A caster's upright stem turns in ball bearings inside the round end of a beam, and something must keep the upper bearing from being pushed out of the top. That bearing measures 17 x 35 x 10 mm and lies flush with the beam's end face, which is 60 mm across and has four M4 threads, 11 mm deep, on a 48 mm circle. A 22 mm spacer turns with the stem and rises through the middle. The wheel's load comes up through the bearings, 310 N in the worst jolt. The place is dry but can see condensation. 200 a year.

This is a flat ring, so laser cutting from 3 mm S235 gives it whole, holes included, with no tool to pay for. The outside follows the beam's 60 mm end.

The inner hole is 29 mm. It laps the bearing's outer edge by 3 mm all round, and leaves 3.5 mm round the turning spacer.

At 310 N each screw carries 78 N. The ring bends over the 8 mm between the screw circle and the bearing: about 2.5 N m, spread over some 133 mm of metal between the holes, or 12 MPa. The 3 mm sheet is ample, and an M4 x 12 screw still has 9 mm in its thread. The holes are 4.5 mm. Tumbling takes off the laser's burr, which would otherwise keep the ring from lying flat on the bearing, and zinc plating deals with the condensation.

The model, in FreeCAD:

```python
"""Bearing retainer."""

import math
import FreeCAD as App
import Part
from FreeCAD import Vector

STRIP = 3
ROCKER_END_D = 60
RETAINER_PCD = 48
SWIVEL_HOLE = 29
CLEAR = {3: 3.4, 4: 4.5, 5: 5.5, 6: 6.6, 8: 9, 10: 10.5}


def ring(pcd, count=4, start=45, at=(0, 0)):
    turns = [math.radians(start + k * 360 / count) for k in range(count)]
    return [(at[0] + pcd / 2 * math.cos(a), at[1] + pcd / 2 * math.sin(a)) for a in turns]


retainer = Part.makeCylinder(ROCKER_END_D / 2, STRIP)
holes = [Part.makeCylinder(SWIVEL_HOLE / 2, STRIP)]
holes += [Part.makeCylinder(CLEAR[4] / 2, STRIP, Vector(x, y, 0)) for x, y in ring(RETAINER_PCD)]
retainer = retainer.cut(holes)

result = retainer
Part.show(result)
```
